This wheel circulates the air of a CO2 incubator at 37 °C and 95 % humidity, drawing it in along its axis from a duct's front and throwing it outward, and it also drives a small gas sample through a sensor behind the wall. Measured from the chamber's back wall, the 6 mm shaft of a 3 W motor has a shoulder at 7 mm, then an 11.8 mm seat with a flat 2 mm from the axis and an M4 thread for a knurled nut; the duct's inner face is at 42 mm and its top 64 mm above the axis, and a seal flange of 25 mm diameter stands 1.5 mm off the wall. The sample returns through a hole at 41 mm radius, which needs suction, and leaves through one at 73 mm; the wheel comes off without tools for steam at 121 °C, and 3,000 are made a year.

Two pumps share one disc here: blades in front move the chamber's air, and vanes behind move the sample. Polypropylene is moulded to this shape in one shot, is light on the shaft and takes no harm from moisture or ethanol. It also bears 121 °C, though its shape after repeated steam must be tested.

The disc is 100 mm across and 2 mm thick. Twelve straight radial blades, 19 mm long and 28 mm high, leave the middle open for the incoming air and stop 5 mm short of the duct's front.

Six back vanes, 4 mm high, run from 16 to 49 mm radius. They sweep over the return hole at 41 mm and leave the other hole outside the rim, which gives the pressure difference. They clear the wall by 3 mm and pass outside the seal's flange.

The hub is 12 mm long on an 11.8 mm seat, so the nut clamps plastic and not the shaft's step. A flat in the 6.1 mm bore takes the torque. Blades and vanes taper 0.6 to 1° to leave the mould.

The part in FreeCAD (millimetres):

```python
"""Fan. Z runs forward along the shaft from its shoulder, 7 mm in front of the chamber's back wall."""

import math

import FreeCAD as App
import Part
from FreeCAD import Vector


def polar(radius, count):
    """Placements around the Z axis, each with its x axis pointing outwards."""
    turns = [App.Rotation(Vector(0, 0, 1), i * 360 / count) for i in range(count)]
    return [App.Placement(turn.multVec(Vector(radius, 0, 0)), turn) for turn in turns]


def rectangle(w, h, z):
    x, y = w / 2, h / 2
    return Part.makePolygon([
        Vector(-x, -y, z), Vector(x, -y, z), Vector(x, y, z), Vector(-x, y, z), Vector(-x, -y, z),
    ])


def slab(z, w, h, depth, at, taper):
    """Rectangles, extruded from the plane."""
    inset = 2 * abs(depth) * math.tan(math.radians(taper))
    blade = Part.makeLoft(
        [rectangle(w, h, z), rectangle(w - inset, h - inset, z + depth)], True, True)
    return [blade.transformed(place.toMatrix()) for place in at]


def rods(z, d, depth, taper):
    """Circles, extruded from the plane."""
    top = d / 2 - depth * math.tan(math.radians(taper))
    return [Part.makeCone(d / 2, top, depth, Vector(0, 0, z))]


parts = rods(0, 100, 2, taper=1)
parts += rods(2, 12, 10, taper=1)
parts += slab(2, 19, 2, 28, at=polar(39.5, 12), taper=0.6)
parts += slab(0, 33, 2, -4, at=polar(32.5, 6), taper=1)   # back vanes drive the sensor's sample
fan = parts[0].multiFuse(parts[1:]).removeSplitter()

bore = Part.makeCylinder(3.05, 12)
bore = bore.cut(Part.makeBox(3, 8, 12, Vector(3.55 - 3 / 2, -4, 0)))
fan = fan.cut(bore)

result = fan
Part.show(result)
```
